This hub carries a glass code disc on a motor shaft. The datum is the rear face of the shaft's rear bearing; distances run rearward.

- Shaft: 11.98 mm across, with a flat 5.5 mm from the axis, 6 mm long, its middle at 23 mm.
- Bearing inner ring: 12 mm bore, 18.4 mm outside. The hub may touch only this ring.
- Code disc: 32 mm outside, 16 mm bore, 1 mm thick, rear face at 19 mm. That place sets the sensor's gap of 1.5 mm, which may vary by 0.5 mm.
- The disc must be centred by eye or jig before it is fixed, and the glass must not be squeezed.
- Circuit board at 14 to 15.6 mm, with an 18 mm hole.
- A cover closes the space at 28 mm.
- 1,000 rpm, up to 95 °C, no outside load; 2,000 a year.

The sensor's gap depends on where the disc sits along the shaft, so the hub finds that place itself: its 19 mm nose is pushed up to the bearing's inner ring, and nothing is measured at assembly.

The nose is 15.6 mm across. It touches only the inner ring, passes the board's hole with 1.2 mm a side, and leaves the disc 0.2 mm a side. That is room to centre the track, and it keeps warm brass from pressing on the glass. The disc lies against the face of the 22 mm body, a 3 mm ledge for elastic adhesive.

The body is 8 mm long, with an M3 hole for a set screw in the middle, 23 mm from the bearing and so over the shaft's flat. The whole is 27 mm long and ends 1 mm short of the cover. I turn it from C360 brass bar, bore and disc face in one chucking so that the disc runs true.

The part in FreeCAD (millimetres):

```python
"""Encoder hub. Its z = 0 is the disc's rear face, 19 mm behind the bearing, and z points to the bearing.

The places of bearing, board and disc (-119, -143 and so on) count from the motor's front flange face, negative to the rear.
"""

import FreeCAD as App
import Part
from FreeCAD import Vector

LEAD_IN, EDGE = 0.5, 0.3
REAR_BEARING = (12, 32, 18.4, 10)
REAR_BEARING_AT = -119
REAR_BEARING_END = REAR_BEARING_AT - REAR_BEARING[3]
SHAFT_D = 12
BOARD_T = 1.6
ENCODER_BOARD_AT = -143
ENCODER_FACE = ENCODER_BOARD_AT - BOARD_T
SENSOR_H = 0.9
SENSOR_GAP = 1.5
CODE_DISC_BORE = 16
CODE_DISC_T = 1
CODE_DISC_REAR = ENCODER_FACE - SENSOR_H - SENSOR_GAP - CODE_DISC_T
CODE_HUB_D, CODE_HUB_LENGTH, CODE_DISC_PLAY = 22, 8, 0.4
CODE_NOSE_D = CODE_DISC_BORE - CODE_DISC_PLAY  # room to centre the track, and for the brass to grow inside the glass
CODE_NOSE = REAR_BEARING_END - CODE_DISC_REAR  # it stops on the rear bearing's inner ring, which sets the sensor's gap


def half_section(points):
    """A face to revolve, from (radius, z) corners."""
    corners = [Vector(r, 0, z) for r, z in points]
    return Part.Face(Part.makePolygon(corners + corners[:1]))


def bore_profile(d, low, high, edge=LEAD_IN):
    """A through bore with a lead-in at each end, from its high end down."""
    return [(d / 2 + edge, high), (d / 2, high - edge), (d / 2, low + edge), (d / 2 + edge, low)]


def code_hub_profile():
    """From the nose's end to the back; the disc lies against the face at z = 0."""
    nose, body = CODE_NOSE_D / 2, CODE_HUB_D / 2
    return [(nose - EDGE, CODE_NOSE), (nose, CODE_NOSE - EDGE), (nose, 0),
            (body, 0), (body, EDGE - CODE_HUB_LENGTH), (body - EDGE, -CODE_HUB_LENGTH)]


section = half_section([*code_hub_profile(), *bore_profile(SHAFT_D, -CODE_HUB_LENGTH, CODE_NOSE, EDGE)[::-1]])
hub = section.revolve(Vector(0, 0, 0), Vector(0, 0, 1), 360)
hub = hub.cut(Part.makeCylinder(1.5, CODE_HUB_D, Vector(0, 0, -CODE_HUB_LENGTH / 2), Vector(1, 0, 0)))  # M3

result = hub
Part.show(result)
```
